- This is the housing round the motor of an electric cylinder, and the strut between the cylinder's end fork and its bearing housing.
- Datum: its lower end. The two neighbours' seating faces, 61 mm across, stand 107.5 mm apart.
- Fork: a 54.95 mm spigot reaches 15 mm in from below. Bearing housing: the same diameter reaches 24 mm in from above.
- Four long screws inside pull both neighbours together with 10 kN; the leg's own pull is at most 1.07 kN.
- Inside sits a 40 mm square motor with corners on a 54 mm circle.
- A cable clamp, 28 wide and 15 long with 3 mm corners, fills an opening at the lower end, at 0°.
- The housing has six cone seats, every 60° from 0°, 5.35 mm below its seating face. They're there to hold the sleeve in place and in angle while the fork is off.
- Yearly need: 180.

The motor's 54 mm corners and the two spigots set a 55 mm bore, and the neighbours' faces set 61 outside. That leaves a 3 mm wall. In 6061-T6 it's ample: at the notched end, after its chamfers, about 337 mm² of face remain, so 10 kN gives 30 MPa.

Outside, bore and first face are turned in one chucking. The other end is then faced to 107.5 mm, because the clamping force runs through both faces and they have to be parallel. The bore has 0.5 mm lead-ins for the spigots.

The notch for the cable clamp is milled 0.2 mm larger than the clamp all round and is open at the end, so the sleeve can slide over a harness that's already wired. Six M3 holes stand 102 mm from the lower end, 0.15 mm short of the cone seats. Pointed set screws there draw the sleeve against the housing and fix its angle. They carry no leg load.

CAD program (build123d, mm):

```python
"""Motor sleeve."""

import math
from build123d import *

LEAD_IN, EDGE = 0.5, 0.3
SLEEVE_AT = 35.5
SHOULDER_AT = 143
SLEEVE_SCREWS_AT = 137.5
SLEEVE_D, SLEEVE_BORE, SLEEVE_SET, SLEEVE_SET_L, SLEEVE_SETS = 61, 55, 3, 4, 6
TAIL_SPIGOT = 15
CLAMP_W = 28
CLAMP_CORNER = 3
CLAMP_PLAY = 0.2
SLEEVE_L = SHOULDER_AT - SLEEVE_AT
SLEEVE_HOLES = [360 / SLEEVE_SETS * k for k in range(SLEEVE_SETS)]


def polar(radius, angle, z=0.0):
    return Vector(radius * math.cos(math.radians(angle)), radius * math.sin(math.radians(angle)), z)


def radial(radius, angle, z):
    """A place on a round wall, with z pointing outward."""
    return Plane(polar(radius, angle, z), x_dir=(0, 0, 1), z_dir=polar(1, angle)).location


def plain(diameter, start, end, chamfer=EDGE):
    return [(diameter, start, chamfer), (diameter, end, chamfer)]


SLEEVE_OUT, SLEEVE_IN = plain(SLEEVE_D, 0, SLEEVE_L), plain(SLEEVE_BORE, 0, SLEEVE_L, LEAD_IN)


def chamfered(corners):
    """The (radius, z) points of a closed profile, with its chamfers cut."""
    spots = [Vector(corner[0] / 2, corner[1]) for corner in corners]
    points = []
    for k, corner in enumerate(corners):
        size = corner[2] if len(corner) > 2 else 0
        ends = [spots[k] + (spots[(k + way) % len(spots)] - spots[k]).normalized() * size for way in (-1, 1)] if size else [spots[k]]
        points += [(end.X, end.Y) for end in ends]
    return points


def half_section(outside, inside=None):
    """The sketch that a turned piece is revolved from."""
    inside = inside or [(0, outside[0][1]), (0, outside[-1][1])]
    points = chamfered(outside + inside[::-1])
    with BuildSketch(Plane.XZ, mode=Mode.PRIVATE) as section:
        Polygon(*points, align=None)
    return section.sketch


def bore(section, places):
    """Cuts the hole of that half section at each place."""
    cutter = revolve(section, Axis.Z, mode=Mode.PRIVATE)
    with Locations(*places):
        add(cutter, mode=Mode.SUBTRACT)


def wall_holes(diameter, outside, depth, angles, z):
    bore(half_section(plain(diameter, -depth, 1, 0)), [radial(outside / 2, angle, z) for angle in angles])


def clamp_outline(plane, grown):
    """Seen from outside, with the seam at the origin: the cable clamp, or the motor sleeve's notch for it."""
    with BuildSketch(plane, mode=Mode.PRIVATE) as outline:
        Rectangle(CLAMP_W + 2 * grown, TAIL_SPIGOT + grown, align=(Align.CENTER, Align.MIN))
        fillet(outline.vertices().group_by(Axis.Y)[-1], CLAMP_CORNER + grown)
    return outline.sketch


with BuildPart() as sleeve:
    revolve(half_section(SLEEVE_OUT, SLEEVE_IN), Axis.Z)
    extrude(clamp_outline(Plane.YZ, CLAMP_PLAY), SLEEVE_D, mode=Mode.SUBTRACT)
    wall_holes(SLEEVE_SET, SLEEVE_D, SLEEVE_SET_L, SLEEVE_HOLES, SLEEVE_SCREWS_AT - SLEEVE_AT)

result = sleeve.part
```
